At the mouth of a rack rail, the outer channel's flanges need tying together, the sliding inner rail needs backing, and a spring catch needs something to hook on. Datum: x from the front post, y from the channel's outer face, z from mid-height; mm.

- Flange inner faces: 37.6 apart, full depth from x 27.
- Inner rail's brims, z ±14 to ±17.9, may float outward as far as y 15.3.
- Catch: 0.8 leaf lying at y 17.0 to 17.8, stem 9 wide, head 16 wide. It must ride over freely when moving to greater x, and stop at x 30 on the way back.
- Nothing beyond y 20 within z ±8.
- A latch hook, z ±10.5, reaches x 23.7 at y 3 and x 15.5 at y 16.5.
- Catch pull: 150 N.
- Yearly need: 50,000, for indoor use.

A channel fits between the flanges: two feet to spot weld and a web with its face at y 15.3 to back the brims. I use 1.5 mm galvanised DX51D from a progressive die, tumbled so that the brims meet no burr. It runs from x 21 to 38 and its web stays inboard of the latch hook.

The catch needs two teeth, one on each side of its stem. I bend them up from a notch in the web, at z 5.5 to 7, which leaves the stem 1 mm a side. They stand edge on to the pull. Their ramps rise from x 23.5, and the upright faces at x 30 reach y 19.3, past the whole thickness of the leaf. At 150 N each tooth bears 75/(1.5 × 0.8) = 62 MPa.

Behind the notch, a 6.5 mm band of web still joins the two sides.

CAD program (FreeCAD, mm):

```python
"""Bridge. Ties the outer flanges together and backs the brims. The catch rides over its two teeth, and hooks behind them.
They are bent up from a notch in the web, between the feet, which back them against the catch's pull."""

import math

import FreeCAD as App
import Part
from FreeCAD import Vector

T = 1.2  # sheet of the outer channel; the bridge's own is BRIDGE_T
R = 1.2  # inside radius of the bends, in channel and bridge alike
CORNER = 0.8  # of punched outlines
PLAY = 0.25  # a side, between pieces that slide
RACK_HOLES = 465.1
RACK_OPENING = 450
PEG_Y = 8.5
POST_EDGE = PEG_Y + (RACK_HOLES - RACK_OPENING) / 2
FLOAT = 1
HEIGHT = 40
PLATE_DEPTH = POST_EDGE + PLAY - FLOAT
BRIDGE_T, BRIDGE_START, BRIDGE_END, BRIDGE_FOOT = 1.5, 21, 38, 3
TOOTH_KNEE, TOOTH_END, TOOTH_TOP, TOOTH_HALF = 23.5, 30, 19.3, 7

t, neck, root = BRIDGE_T, TOOTH_HALF + R, PLATE_DEPTH + R
back, foot = PLATE_DEPTH - t, HEIGHT / 2 - T
inner, outer = R * math.sqrt(0.5), (R + t) * math.sqrt(0.5)  # to the middle of a bend, along y and z


def yz(y, z):
    return Vector(BRIDGE_START, y, z)


def edges_at(shape, *centres):
    return [e for e in shape.Edges if any(e.CenterOfMass.isEqual(c, 1e-4) for c in centres)]


tooth = Part.Face(Part.Wire([
    Part.Arc(yz(root, TOOTH_HALF), yz(root - inner, neck - inner), yz(PLATE_DEPTH, neck)).toShape(),
    Part.makePolygon([yz(PLATE_DEPTH, neck), yz(PLATE_DEPTH, neck + t), yz(back, neck + t), yz(back, neck)]),
    Part.Arc(yz(back, neck), yz(root - outer, neck - outer), yz(root, TOOTH_HALF - t)).toShape(),
    Part.makePolygon([yz(root, TOOTH_HALF - t), yz(TOOTH_TOP, TOOTH_HALF - t), yz(TOOTH_TOP, TOOTH_HALF),
                      yz(root, TOOTH_HALF)]),
])).extrude(Vector(TOOTH_END - BRIDGE_START, 0, 0))

outline = Part.Face(Part.makePolygon([
    Vector(BRIDGE_START, 0, 0), Vector(TOOTH_END, 0, 0), Vector(TOOTH_END, TOOTH_TOP, 0),
    Vector(TOOTH_END - 2, TOOTH_TOP, 0), Vector(TOOTH_KNEE, root, 0), Vector(BRIDGE_START, root, 0),
    Vector(BRIDGE_START, 0, 0),
])).extrude(Vector(0, 0, neck))
outline = outline.makeFillet(CORNER, edges_at(outline, Vector(TOOTH_END - 2, TOOTH_TOP, neck / 2)))
outline = outline.makeFillet(0.3, edges_at(outline, Vector(TOOTH_END, TOOTH_TOP, neck / 2)))

# the ramps run on through the bends
ramp = TOOTH_KNEE - BRIDGE_START
sweep = Part.BRepOffsetAPI.MakePipeShell(Part.makePolygon([Vector(0, 0, 0), Vector(0, 0, ramp)]))
sweep.setAuxiliarySpine(Part.makeHelix(4 * ramp, ramp, 1), True, 0)  # a quarter turn
sweep.add(Part.makePolygon([Vector(0, 0, 0), Vector(-2 * t, 0, 0), Vector(-2 * t, -2 * t, 0), Vector(0, -2 * t, 0),
                            Vector(0, 0, 0)]))
sweep.build()
sweep.makeSolid()
lead = sweep.shape()
lead.Placement = App.Placement(yz(root, neck), App.Rotation(Vector(1, 1, 1), 120))  # x to y, y to z, z to x
tooth = tooth.common(outline).cut(lead)

bend_y, bend_z = back - R, foot - t - R
flange = Part.Face(Part.Wire([
    Part.makePolygon([yz(BRIDGE_FOOT, foot), yz(bend_y, foot)]),
    Part.Arc(yz(bend_y, foot), yz(bend_y + outer, bend_z + outer), yz(PLATE_DEPTH, bend_z)).toShape(),
    Part.makePolygon([yz(PLATE_DEPTH, bend_z), yz(PLATE_DEPTH, neck), yz(back, neck), yz(back, bend_z)]),
    Part.Arc(yz(back, bend_z), yz(bend_y + inner, bend_z + inner), yz(bend_y, foot - t)).toShape(),
    Part.makePolygon([yz(bend_y, foot - t), yz(BRIDGE_FOOT, foot - t), yz(BRIDGE_FOOT, foot)]),
])).extrude(Vector(BRIDGE_END - BRIDGE_START, 0, 0))

web = Part.Face(Part.makePolygon([Vector(x, back, z) for x, z in [
    (TOOTH_END + t, neck), (TOOTH_END, neck), (TOOTH_END, neck + t), (BRIDGE_END, neck + t),
    (BRIDGE_END, -neck - t), (TOOTH_END, -neck - t), (TOOTH_END, -neck), (TOOTH_END + t, -neck),
    (TOOTH_END + t, neck),
]])).extrude(Vector(0, t, 0))
web = web.makeFillet(1, edges_at(web, *[Vector(TOOTH_END + t, back + t / 2, z) for z in (-neck, neck)]))

half = tooth.fuse(flange)
result = half.fuse([half.mirror(Vector(0, 0, 0), Vector(0, 0, 1)), web]).removeSplitter()
result = result.makeFillet(2, edges_at(result, *[
    Vector(x, BRIDGE_FOOT, z) for x in (BRIDGE_START, BRIDGE_END) for z in (t / 2 - foot, foot - t / 2)
]))
Part.show(result)
```
